We need the side plates that clamp a tilt servo onto its neck: two per tracker, 800 a year, preferably one part number. Origin: tilt axis; v up; depth outward from the neck's side face; mm.

- Servo body: 20.5 wide, v = -31.3 to 10.3, corners 1.6; shoulder at depth 2.5. A raised face 15.7 x 37.1, centred on the body, reaches 3.65. M2 threads, on the rear pivot's side only, at (±8.75, -29.8) and (±8.75, 8.8).
- Neck: M3 threads at (±8, -36); its top is at v = -32.8.
- Spacers, 3.5 diameter with M2 threads, at (±14.5, -18.7) and (0, 14.5), their ends level with the neck's side.
- Moving bracket: it passes at depth 4.35 within 9.5 of the axis and at 6.5 beyond. Its cross-piece passes 26.5 from the axis, from level to past upright.
- Load: 0.98 N m about the axis.
- Outdoor use.

One plate can serve both sides if it is symmetrical left to right, so every hole and ear is mirrored about the middle. It is milled from 6061, 4 mm thick, which leaves 0.35 mm to the bracket near the axis.

A pocket 2.5 mm deep, with 0.1 mm play all round, takes the servo's body. A 16 x 37.4 window lets the raised face through and leaves a lip 1.5 mm thick on the shoulder. The pocket is just as deep as the shoulder stands, so the two lips keep the servo from shifting sideways but don't squeeze it; M2 screws through the lip on the threaded side clamp it to that plate. The pocket's walls take its torque. The frame is 23.2 wide, so those walls are 1.25 mm.

Two round feet of 2.9 mm radius reach down to the neck's screws, with an arch between them. The spacers get ears of 2.3 mm radius, thinned to 2.2 mm and blended into the frame. The top ear ends 16.8 mm from the tilt axis, well inside the cross-piece's sweep.

CAD program (FreeCAD, mm):

```python
"""Servo plate. Its inner face lies on z = 0; the same piece serves both sides."""

import math
import FreeCAD as App
import Part
from FreeCAD import Vector

NECK_W = 18.5
SERVO_W = 20.5
SERVO_TOP = 10.3
SERVO_BOTTOM = -31.3
SERVO_R = 1.6
SERVO_SHOULDER = 11.75
SERVO_L, SERVO_MID = SERVO_TOP - SERVO_BOTTOM, (SERVO_TOP + SERVO_BOTTOM) / 2
SERVO_HOLES = [(s * 8.75, SERVO_MID + t * 19.3) for t in (-1, 1) for s in (-1, 1)]
CHEEK_W, CHEEK_TOP, CHEEK_T, CHEEK_R, CHEEK_PLAY = 23.2, 11.7, 4, 1.5, 0.1
CHEEK_WINDOW_W, CHEEK_WINDOW_L, CHEEK_WINDOW_R = 16, 37.4, 1.6
FOOT_U, FOOT_V, FOOT_R, ARCH_R, ARCH_TOP = 8, -36, 2.9, 4.4, -33.2
EAR_R, EAR_T, EAR_FILLET, EAR_COVE = 2.3, 2.2, 3.2, 1
SIDE_EAR, SIDE_EAR_ROOT, TOP_EAR, TOP_EAR_ROOT = (14.5, -18.7), (-23, -4.5), (0, 14.5), 4.6
SPACER_SPOTS = [(-SIDE_EAR[0], SIDE_EAR[1]), SIDE_EAR, TOP_EAR]
CLEAR = {2: 2.2, 2.5: 2.7, 3: 3.3}


def polar(r, angle):
    return r * math.cos(math.radians(angle)), r * math.sin(math.radians(angle))


def line(a, b):
    return Part.LineSegment(Vector(a[0], a[1], 0), Vector(b[0], b[1], 0)).toShape()


def arc(a, b, c):
    return Part.Arc(Vector(a[0], a[1], 0), Vector(b[0], b[1], 0), Vector(c[0], c[1], 0)).toShape()


def edges_near(shape, *spots):
    """The edges whose centres lie on the given points."""
    return [e for e in shape.Edges if any(e.CenterOfMass.distanceToPoint(Vector(*p)) < 1e-3 for p in spots)]


def edges_at(shape, z):
    return [e for e in shape.Edges if abs(e.CenterOfMass.z - z) < 1e-3]


def tangent_point(centre, r, point, side):
    """Where the line from a point touches a circle; side is 1 or -1."""
    dx, dy = point[0] - centre[0], point[1] - centre[1]
    x, y = polar(r, math.degrees(math.atan2(dy, dx) + side * math.acos(r / math.hypot(dx, dy))))
    return centre[0] + x, centre[1] + y


def ear(centre, r, root_a, root_b, angle):
    """A round ear with straight flanks, pointing along angle; its roots run anticlockwise about the piece."""
    a = tangent_point(centre, r, root_a, 1)
    b = tangent_point(centre, r, root_b, -1)
    x, y = polar(r, angle)
    return [line(root_a, a), arc(a, (centre[0] + x, centre[1] + y), b), line(b, root_b)]


def rounded(u, v, w, h, r, depth):
    box = Part.makeBox(w, h, depth, Vector(u - w / 2, v - h / 2, 0))
    corners = [(u + s * w / 2, v + t * h / 2, depth / 2) for s in (-1, 1) for t in (-1, 1)]
    return box.makeFillet(r, edges_near(box, *corners))


def cheek_blank():
    """A servo plate: the frame with its two feet, and the three lugs for the spacers."""
    half, hip, arch_v = CHEEK_W / 2, SERVO_BOTTOM - 1, ARCH_TOP - ARCH_R
    low, high = SIDE_EAR_ROOT
    outer = tangent_point((FOOT_U, FOOT_V), FOOT_R, (half, hip), -1)
    inner = polar(FOOT_R, 205)
    flank = (FOOT_U + inner[0], FOOT_V + inner[1])
    crown = polar(ARCH_R, 25)
    crown = (crown[0], arch_v + crown[1])
    outline = [
        line((half, hip), (half, low)),
        *ear(SIDE_EAR, EAR_R, (half, low), (half, high), 0),
        line((half, high), (half, CHEEK_TOP)),
        line((half, CHEEK_TOP), (TOP_EAR_ROOT, CHEEK_TOP)),
        *ear(TOP_EAR, EAR_R, (TOP_EAR_ROOT, CHEEK_TOP), (-TOP_EAR_ROOT, CHEEK_TOP), 90),
        line((-TOP_EAR_ROOT, CHEEK_TOP), (-half, CHEEK_TOP)),
        line((-half, CHEEK_TOP), (-half, high)),
        *ear((-SIDE_EAR[0], SIDE_EAR[1]), EAR_R, (-half, high), (-half, low), 180),
        line((-half, low), (-half, hip)),
        line((-half, hip), (-outer[0], outer[1])),
        arc((-outer[0], outer[1]), (-FOOT_U, FOOT_V - FOOT_R), (-flank[0], flank[1])),
        line((-flank[0], flank[1]), (-crown[0], crown[1])),
        arc((-crown[0], crown[1]), (0, ARCH_TOP), crown),
        line(crown, flank),
        arc(flank, (FOOT_U, FOOT_V - FOOT_R), outer),
        line(outer, (half, hip)),
    ]
    blank = Part.Face(Part.Wire(outline)).extrude(Vector(0, 0, CHEEK_T))
    corners = [(k * half, CHEEK_TOP, CHEEK_T / 2) for k in (-1, 1)]
    blank = blank.makeFillet(CHEEK_R, edges_near(blank, *corners))
    roots = [(k * half, v, CHEEK_T / 2) for k in (-1, 1) for v in SIDE_EAR_ROOT]
    roots += [(k * TOP_EAR_ROOT, CHEEK_TOP, CHEEK_T / 2) for k in (-1, 1)]
    return blank.makeFillet(EAR_FILLET, edges_near(blank, *roots))


def lug_cutter(frame, angle):
    """Thins a lug, and blends it into the frame."""
    box = Part.makeBox(CHEEK_W, 2 * SERVO_L, CHEEK_T, Vector(frame, -SERVO_L, EAR_T))
    box = box.makeFillet(EAR_COVE, edges_near(box, (frame, 0, EAR_T)))
    return box.rotated(Vector(0, 0, 0), Vector(0, 0, 1), angle)


def hole(spot, d):
    return Part.makeCylinder(d / 2, CHEEK_T + 2, Vector(spot[0], spot[1], -1))


CHEEK_POCKET = SERVO_SHOULDER - NECK_W / 2
CHEEK_FEET = [(s * FOOT_U, FOOT_V) for s in (-1, 1)]

plate = cheek_blank()
for frame, angle in ((CHEEK_W / 2, 0), (CHEEK_W / 2, 180), (CHEEK_TOP, 90)):
    plate = plate.cut(lug_cutter(frame, angle)).removeSplitter()
plate = plate.makeChamfer(0.3, edges_at(plate, CHEEK_T))

plate = plate.cut(rounded(0, SERVO_MID, SERVO_W + 2 * CHEEK_PLAY, SERVO_L + 2 * CHEEK_PLAY, SERVO_R + CHEEK_PLAY, CHEEK_POCKET))
plate = plate.cut(rounded(0, SERVO_MID, CHEEK_WINDOW_W, CHEEK_WINDOW_L, CHEEK_WINDOW_R, CHEEK_T))
for spot in SERVO_HOLES + SPACER_SPOTS:
    plate = plate.cut(hole(spot, CLEAR[2]))
for spot in CHEEK_FEET:
    plate = plate.cut(hole(spot, CLEAR[3]))

result = plate.removeSplitter()
Part.show(result)
```
